When a jar's lever is pressed down, this part draws the lid's front tongue down and keeps it there. Positions are from its lower joint's axis, with the jar shut; "side" means each side of the centre plane.

- Lower joint: two eyes in the lever, 2.8 mm bore, 8.1 to 13.0 mm to the side. The part must swing freely there and be fitted without tools.
- Top: hooks over a wire tongue 17.6 mm wide, in a cradle for a 2.4 mm round bar, 32.7 mm up.
- The lever's legs run from these eyes to the lever's pivot, 10.8 mm up and 5.3 mm away from the jar; their outer faces are 13.0 mm to the side.
- Stop: two fixed shoulders, 11.6 mm up, 11 to 16 mm to the side, with their front faces 2.1 mm toward the jar. This part must land on them to end the lever's travel.
- Pull: 110 N, briefly 180 N at each closing.
- Brine splashes and washing at 80 °C; 5,000 openings.
- 300,000 a year, one per jar.

An inverted U of 2.4 mm stainless spring wire, 1.4310 NS, fits the tongue's cradle and needs no separate pins: its ends turn inward into the lever's eyes. They stop 6 mm from centre, 2.1 mm past the eyes, short enough to be sprung in one at a time.

Lower down, the legs stand about 15 mm from centre, outside the lever's legs. Above those they crank in to 11 mm, which keeps the top bar short and 1 mm clear of the tongue on each side. The legs also bow 1.5 mm toward the jar, so that they land on the shoulders.

At 180 N each leg carries 90 N, up to about 5.4 mm outside the point where its pin bears in the eye, which gives some 380 MPa. The part is formed from coil, and its 32.7 mm length is gauged, because it sets the clamp's pull.

The part in OpenSCAD (millimetres):

```openscad
/*
Catch loop, drawn in its place on the shut jar.

The origin is on the jar's axis at its foot, with z up and the jar toward +y of the loop.
The brief's datum, the lower joint's axis, runs through KNUCKLE, at y -52.2, z 159.2.
*/

$fn = 96;

WIRE = 2.4;
BEND_R = 2.6;
END_BREAK = 0.3;
PIVOT = [0, -57.5, 170];
CRANK = 12;
CRANK_ANGLE = 26;
KNUCKLE = PIVOT + [0, CRANK * sin(CRANK_ANGLE), -CRANK * cos(CRANK_ANGLE)];  // loop in lever; inside the line from pivot to catch, 38 degrees past dead centre
CATCH = [0, -53, 191.9];  // loop on tongue
LOOP_TOP_X = 11;
LOOP_X = 15.3;
LOOP_FOOT_X = 14.4;
LOOP_CRANK = [15, 20];
LOOP_BOW = 1.5;
LOOP_PIN_X = 6;

function unit(v) = v / norm(v);

function catch_loop_path() =
    let (
        reach = CATCH - KNUCKLE,
        corners = [
            [LOOP_PIN_X, 0, 0],
            [LOOP_FOOT_X, 0, 0],
            [LOOP_X, LOOP_BOW, LOOP_CRANK[0]],
            [LOOP_TOP_X, LOOP_BOW, LOOP_CRANK[1]],
            [LOOP_TOP_X, 0, norm(reach)]
        ],
        half = [for (c = corners) KNUCKLE + [c[0], c[1], 0] + unit(reach) * c[2]],
        other_half = [for (i = [len(half) - 1 : -1 : 0]) [-half[i][0], half[i][1], half[i][2]]]
    )
    concat(half, other_half);

// Stations [centre, direction, wire radius] round the bend at corner p, from direction u to v
function bend(p, u, v) =
    let (
        angle = acos(u * v),
        start = p - u * BEND_R * tan(angle / 2),
        inward = unit(v - u * (u * v)),
        steps = ceil($fn * angle / 360)
    )
    [for (i = [0 : steps])
        let (a = angle * i / steps)
        [start + BEND_R * (u * sin(a) + inward * (1 - cos(a))),
         u * cos(a) + inward * sin(a),
         WIRE / 2]];

// Circle of points square to the wire at a station
function ring(station) =
    let (
        side = unit(cross([0, 1, 0], station[1])),
        up = cross(station[1], side)
    )
    [for (j = [0 : $fn - 1])
        let (a = 360 * j / $fn)
        station[0] + station[2] * (side * cos(a) + up * sin(a))];

module wire(path) {
    last = len(path) - 1;
    dirs = [for (i = [0 : last - 1]) unit(path[i + 1] - path[i])];

    stations = concat(
        [[path[0], dirs[0], WIRE / 2 - END_BREAK],
         [path[0] + dirs[0] * END_BREAK, dirs[0], WIRE / 2]],
        [for (i = [1 : last - 1]) each bend(path[i], dirs[i - 1], dirs[i])],
        [[path[last] - dirs[last - 1] * END_BREAK, dirs[last - 1], WIRE / 2],
         [path[last], dirs[last - 1], WIRE / 2 - END_BREAK]]
    );
    rings = len(stations);

    polyhedron(
        points = [for (s = stations) each ring(s)],
        faces = concat(
            [[for (j = [0 : $fn - 1]) j]],
            [for (i = [0 : rings - 2], j = [0 : $fn - 1])
                let (a = i * $fn + j, b = i * $fn + (j + 1) % $fn)
                each [[a, a + $fn, b + $fn], [a, b + $fn, b]]],
            [[for (j = [$fn - 1 : -1 : 0]) (rings - 1) * $fn + j]]
        ),
        convexity = 6
    );
}

wire(catch_loop_path());
```
